On a welding robot's arm, a flexible spring conduit 42 mm across ends on a flat cast rib, and this clamp has to hold that end still while the joint beyond it swings through up to 265°. The rib is 17.5 mm wide and has two M5 threads, 11 mm deep and 62 mm apart, one on each side of the conduit; 82 mm is free along the rib, and a cover lies 47 mm above it. Each arm has two clamps, which makes 2,000 a year, and they see dust but little spatter.

A bent strip does this with one piece and two screws. I cut it by laser from 1.5 mm DC01, bend it four times to a saddle, and zinc-plate it. The strip is 16 mm wide, so it stays on the 17.5 mm rib.

Inside, the saddle is 42 mm wide but only 41 high, so tightening the feet onto the rib pinches the conduit by 1 mm. Its top stands 42.5 mm above the rib, 4.5 under the cover. The feet end 38 mm from the middle, within the 82 mm that is free, and leave 4.25 mm of metal outside each 5.5 mm hole. An M5 head, 8.5 mm across, clears the upright leg by over 4 mm. The bends have a 1.5 mm inside radius, equal to the sheet.

The part in build123d (millimetres):

```python
"""Conduit clamp."""

import math
from build123d import *

Z = Vector(0, 0, 1)
CUT = Mode.SUBTRACT
CLEAR = {3: 3.4, 4: 4.5, 5: 5.5, 6: 6.6, 8: 9, 10: 11, 12: 13.5}


def plane(way, level):
    """The sketch plane square to an axis: (y, z) across X, (x, z) across Y, (x, y) across Z."""
    return Plane.YZ.offset(level) if way.X else Plane.XZ.offset(-level) if way.Y else Plane.XY.offset(level)


def disc(centre, radius):
    return [(centre[0], centre[1], radius)]


def tangents(outline):
    """The straight runs of an outline, from each circle to the next; a negative radius is a hollow corner."""
    runs = []
    for (u0, v0, r0), (u1, v1, r1) in zip(outline, outline[1:] + outline[:1]):
        out = math.atan2(v1 - v0, u1 - u0) - math.acos((r0 - r1) / math.hypot(u1 - u0, v1 - v0))
        runs.append((Vector(u0 + r0 * math.cos(out), v0 + r0 * math.sin(out)), Vector(u1 + r1 * math.cos(out), v1 + r1 * math.sin(out))))
    return runs


def wire(outline):
    if len(outline) == 1:
        return Wire.make_circle(outline[0][2], Plane(outline[0][:2]))
    runs, edges = tangents(outline), []
    for (a, b), (c, d) in zip(runs[-1:] + runs[:-1], runs):
        edges += [Edge.make_tangent_arc(b, b - a, c), Edge.make_line(c, d)]
    return Wire(edges)


def sketch(way, level, outline):
    return plane(way, level) * Face(wire(outline))


def prism(way, start, end, outline):
    """An outline drawn straight along an axis, between two levels."""
    return Solid.extrude(sketch(way, start, outline), way * (end - start))


def rod(way, start, end, centre, d):
    return prism(way, start, end, disc(centre, d / 2))


CONDUIT_D, CONDUIT_PINCH = 42, 1  # the conduit's outside diameter, and how much lower the saddle is inside
CLAMP_SPAN = 62
SADDLE_T, SADDLE_W, SADDLE_R, SADDLE_END, SADDLE_H = 1.5, 16, 1.5, 38, CONDUIT_D - CONDUIT_PINCH

t, half = SADDLE_T, CONDUIT_D / 2
inner = [(SADDLE_END, 0), (half, 0), (half, SADDLE_H), (-half, SADDLE_H), (-half, 0), (-SADDLE_END, 0)]
outer = [(-SADDLE_END, t), (-half - t, t), (-half - t, SADDLE_H + t), (half + t, SADDLE_H + t), (half + t, t), (SADDLE_END, t)]
with BuildPart() as clamp:
    with BuildSketch(Plane.XZ) as section:
        Polygon(*(inner + outer)[::-1], align=None)
        fillet(section.vertices().filter_by(lambda v: abs(v.X) < SADDLE_END - 1 and min(abs(v.Y - t), abs(v.Y - SADDLE_H)) < 0.01), SADDLE_R)
        fillet(section.vertices().filter_by(lambda v: (round(abs(v.X), 2), round(v.Y, 2)) in ((half, 0), (half + t, SADDLE_H + t))), SADDLE_R + t)
    extrude(amount=SADDLE_W / 2, both=True)
    add([rod(Z, 0, t, (side * CLAMP_SPAN / 2, 0), CLEAR[5]) for side in (-1, 1)], mode=CUT)

result = clamp.part
```
